This part lies over a finger joint of an exercise glove. Air lengthens it to curl the finger, and suction shortens it to open the finger.

- It hangs between two metal ears, 1.5 mm thick, with 10.4 mm holes. At rest their faces are 20.5 mm apart along an arc of 16 degrees. The finger's joint is 22 mm below the middle of that arc.
- Stroke: from straight to 60 degrees.
- Torque: 0.11 N m at 45 degrees and 0.6 bar. Suction is 0.5 bar; test pressure 0.9 bar.
- A plastic fitting with a 9.2 mm seat goes into each end, inside the hole. The near one has a head of up to 10 mm that lies inside this part.
- Free length behind the ears: 5.5 mm near, 10.5 mm far.
- The cloth is 12.5 mm below the axis, and the next finger's line 23 mm aside.
- About 130,000 strokes; 80,000 parts a year.

Sixty degrees on a 22 mm lever is 23 mm of stretch, from a gap that closes to 20.5 - 22 x 0.279 = 14.4 mm when the finger is straight. Nine folds do it: with 0.5 mm flanks and 0.3 mm valley radii a shut fold is 1.6 mm, and nine make 14.4 mm.

The crests are 18 mm across, which clears the cloth by 3.5 mm. The effective area of about 160 mm2 gives 9.6 N at 0.6 bar, or 0.21 N m before the folds take their share.

Silicone of 80 Shore A bears the strain in the valleys. Roots with solid inner edges of 9.4 mm bore act as hoops against suction. The first root stays plain, 10.2 mm inside, to clear the fitting's head.

Each neck has a 0.8 mm wall, which the seat squeezes by 25%, and an 11.7 mm bead that buttons behind the ear. The part is compression-moulded on a split core, on the resting arc.

CAD program (build123d, mm):

```python
"""Short bellows."""

import math
from collections import namedtuple
from itertools import pairwise
from build123d import *

CREST_D, CORE_D = 18, 16  # over the crests, and inside them
ROOT_BORE = 9.4  # inside the roots' solid edges, the hoops that keep a stretched bellows round under suction
FOLD_WALL, FOLD_R = 0.5, 0.3  # a flank, and the radius in each valley, where the fold flexes most: a shut fold is 1.6 long
NECK_D, NECK_BORE, NECK_SHOULDER = 10.4, 8.8, 0.7  # a neck leaves half of the core by stretching 49%
NEAR_NECK = 5.5
FAR_NECK = 10.4
RIB_D, RIB_W, RIB_PITCH, BEAD_D, BEAD_L = 11.3, 1.6, 3.4, 11.7, 2  # the first rib is a bead, which buttons behind the ear
Bellows = namedtuple("Bellows", "folds length bend root neck peak")
SHORT = Bellows(9, 20.5, 16, 11.2, FAR_NECK, 0.2)
STRIP = 1.5


def along(bellows, t):
    """The frame at the share t of a bellows' length."""
    radius = bellows.length / math.radians(bellows.bend)
    return Pos(0, 0, -radius) * Rot(0, bellows.bend * t, 0) * Pos(0, 0, radius)


def neck_outline(length, inside):
    """A neck from its end on the axis to the shoulder that bears on the ear, as (x, diameter) points; the ear's outer face is at x = 0."""
    end, catch = -STRIP - length, -STRIP - 0.1
    if inside:
        return [(end, 0), (end, NECK_BORE), (NECK_SHOULDER, NECK_BORE)]
    places = [catch - BEAD_L / 2 - k * RIB_PITCH for k in range(int(length / RIB_PITCH), 0, -1)]
    ribs = [(x + RIB_W * share, d) for x in places if x - RIB_W / 2 > end for share, d in ((-1 / 2, NECK_D), (-1 / 6, RIB_D), (1 / 6, RIB_D), (1 / 2, NECK_D))]
    bead = [(catch - BEAD_L, NECK_D), (catch - BEAD_L / 2, BEAD_D), (catch, BEAD_D), (catch, NECK_D)]
    return [(end, 0), (end, NECK_D), *ribs, *bead, (0, NECK_D)]


def far_end(bellows):
    """The far neck's frame, which looks back into the bellows."""
    return along(bellows, 1) * Rot(0, 180, 0)


def bellows_hull(bellows, inside=False):
    """The bellows' outside, or the air in it: two necks, and crests and roots that flanks of one wall join. Outside, a crest runs out to a solid edge.
    Inside, so does each root but the first, which shuts over the head of the near end's plastic fitting."""
    step, root_y, crest_y = (bellows.length / 2 + FOLD_R) / bellows.folds, bellows.root / 2 + FOLD_R, CORE_D / 2 - FOLD_R
    flank = math.atan2(crest_y - root_y, step) + math.asin((2 * FOLD_R + FOLD_WALL) / math.hypot(crest_y - root_y, step))

    def rounding(y, r):
        return Edge.make_three_point_arc(*((abs(r) * math.sin(a), y + r * math.cos(a)) for a in (-flank, 0, flank)))

    def pointed(arc, diameter):
        a, b = arc @ 0, arc @ 1
        rise = diameter / 2 - b.Y
        apex = math.copysign(b.X * math.tan(flank), rise)
        return Edge.make_bezier(a, (0, b.Y + apex), b, weights=[1, rise / (apex - rise), 1])

    def rim(frame, x, y):
        return frame * Edge.make_circle(y, Plane.YZ.offset(x))

    crest = rounding(crest_y, FOLD_R) if inside else pointed(rounding(crest_y, FOLD_R + FOLD_WALL), CREST_D)
    root = rounding(root_y, -FOLD_R - FOLD_WALL * inside)
    hoop = pointed(root, ROOT_BORE) if inside else root
    shoulder = NECK_SHOULDER * inside
    necks = [(frame, Edge.make_line(*line)) for frame, length in ((Location(), NEAR_NECK), (far_end(bellows), bellows.neck))
             for line in pairwise([*((x, d / 2) for x, d in neck_outline(length, inside)), (shoulder, root_y)])]
    folds = [(along(bellows, (k * step - FOLD_R) / bellows.length), crest if k % 2 else root if k == 2 else hoop) for k in range(1, 2 * bellows.folds)]
    rims = [rim(Location(), shoulder, root_y), *(rim(frame, p.X, p.Y) for frame, arc in folds for p in (arc @ 0, arc @ 1)), rim(along(bellows, 1), -shoulder, root_y)]
    flanks = [Face.make_surface_from_curves(a, b) for a, b in zip(rims[::2], rims[1::2])]
    return Solid(Shell([*(frame * Face.revolve(edge, 360, Axis.X) for frame, edge in necks + folds), *flanks]))


bellows = SHORT

with BuildPart() as part:
    add(bellows_hull(bellows))
    add(bellows_hull(bellows, inside=True), mode=Mode.SUBTRACT)

result = part.part
```
